- Holds a clear camera dome on the end flange of an underwater housing. 40 a year.
- Datum: the flange's face. The flange is 118 mm across, with six M3 threads on a 111 mm circle.
- The dome has a foot 105 mm across and 5 mm thick, which stands on the face over an O-ring of 2 mm cord in a groove 1.5 mm deep. Above it a neck, 100 mm across, rises from a 0.5 mm fillet to 9 mm, where the hemisphere begins. The camera looks out through the hemisphere.
- Under water the sea presses the dome on. The worst load comes at the surface: the relief valve lets the inside reach 0.7 bar, which pushes the dome off with 590 N over the 103.4 mm seal.
- The dome is brittle and must not be crushed by the screws.
- Sea water and sun.

The ring must resist 590 N, about 98 N a screw, without squeezing the dome or entering the picture. It is turned from 6061-T6, drilled and anodised.

A recess 5.1 mm deep and 105.4 mm across takes the dome's foot. The ring bears on the metal flange, so that the screws do not bend the acrylic. In a recess only as deep as the foot is thick, a foot 0.05 mm over size would be clamped by the screws. The extra 0.1 mm prevents this, and the O-ring is still squeezed by 0.4 mm, 20% of its cord. The lip above, 3.9 mm thick, reaches in to a 101 mm bore. It overlaps the foot by 2 mm all round and clears the neck by 0.5 mm.

The whole ring is 9 mm high and ends where the hemisphere begins. Outside it matches the 118 mm flange. Six 3.4 mm holes leave 1.1 mm of metal to the recess and 1.8 mm to the rim, and broken edges protect hands and, at the top of the bore, the dome. The lip's lower edge has a 0.5 mm chamfer too. The dome can shift 0.2 mm sideways in the recess, and a sharp edge would then ride on the fillet at the neck's root. The chamfer leaves 1.5 mm of the overlap to bear on the foot.

The model, in CadQuery:

```python
"""Dome ring."""

import cadquery as cq

CLEAR = {2: 2.4, 2.2: 2.5, 2.5: 2.9, 2.9: 3.3, 3: 3.4, 4: 4.5, 5: 5.5}

MAIN = {"flange_d": 118, "bolts": 111}
BOLTS = 6
BOLT_START = 30
DOME_R = 50
DOME_FLANGE = (105, 5)
DOME_RING_T = 9


def make_dome_ring():
    recess = DOME_FLANGE[1] + 0.1  # deeper than the dome's foot is thick, so that the screws can't clamp it
    ring = (
        cq.Workplane("XY")
        .circle(MAIN["flange_d"] / 2)
        .circle((2 * DOME_R + 1) / 2)
        .extrude(DOME_RING_T)
        .cut(cq.Workplane("XY").circle((DOME_FLANGE[0] + 0.4) / 2).extrude(recess))
    )
    # The bore's lower edge clears the fillet at the root of the dome's neck
    ring = ring.edges(cq.selectors.RadiusNthSelector(0)).chamfer(0.5)
    ring = ring.faces("<Z").edges(cq.selectors.RadiusNthSelector(0)).chamfer(0.5)
    ring = ring.faces(">Z").edges(cq.selectors.RadiusNthSelector(1)).chamfer(0.5)
    return (
        ring.faces(">Z")
        .workplane(origin=(0, 0, DOME_RING_T))
        .polarArray(MAIN["bolts"] / 2, BOLT_START, 360, BOLTS)
        .hole(CLEAR[3])
    )


result = make_dome_ring()
```
